The rear of a mower's cutting deck hangs from the hull on two swinging links, which keep it level as it rises. 600 links are needed a year.

- Pin centres: 210 mm apart. The upper pin is the datum.
- Each end sits in the middle of a fork with a 30 mm gap, on a 12 mm pin.
- A bronze bush, 18.05 mm outside and 29 mm long, is pressed into each end. Its collar's face lies 4 mm to one side of the fork's middle, and must centre the link.
- Swing: from 10 to 52 degrees below level, a few times a day.
- Load: a pull of 700 N, and a push when the deck strikes a stump.
- A rail runs 30 mm above the upper pin.
- Grass, dust and rain.

The link is a flat bar with two eyes: 8 mm S235, laser cut, with the holes reamed to 18 mm so that the bushes press in 0.05 mm tight. The thickness follows from the bush. Its collar stops on the link's face, and with 4 mm on each side of the middle the link hangs in the centre of the fork.

Both ends are rounded at 18 mm radius, which leaves 9 mm of steel round each bush and clears the rail by 12 mm. The sides run straight between them, 36 mm wide.

Strength does not decide anything here. The net section at an eye is 18 × 8 = 144 mm², so 700 N gives 5 MPa. In a push, Euler's load of 72 kN lies above the bar's yield at 36 × 8 × 235 = 68 kN, so Johnson's formula applies: the link would buckle only near 68 × (1 − 68 / (4 × 72)) = 52 kN, which leaves plenty for a stump. The link is powder coated with its bores masked.

CAD program (CadQuery, mm):

```python
"""Lift link."""

import cadquery as cq

THICK = 8
LINK = 210
EYE_R = 18
BUSH_D = 18

link = (
    cq.Workplane("XY")
    .center(LINK / 2, 0)
    .slot2D(LINK + 2 * EYE_R, 2 * EYE_R)
    .extrude(THICK / 2, both=True)
)
holes = (
    cq.Workplane("XY", origin=(0, 0, -THICK))
    .pushPoints([(0, 0), (LINK, 0)])
    .circle(BUSH_D / 2)
    .extrude(2 * THICK)
)

result = link.cut(holes)
```
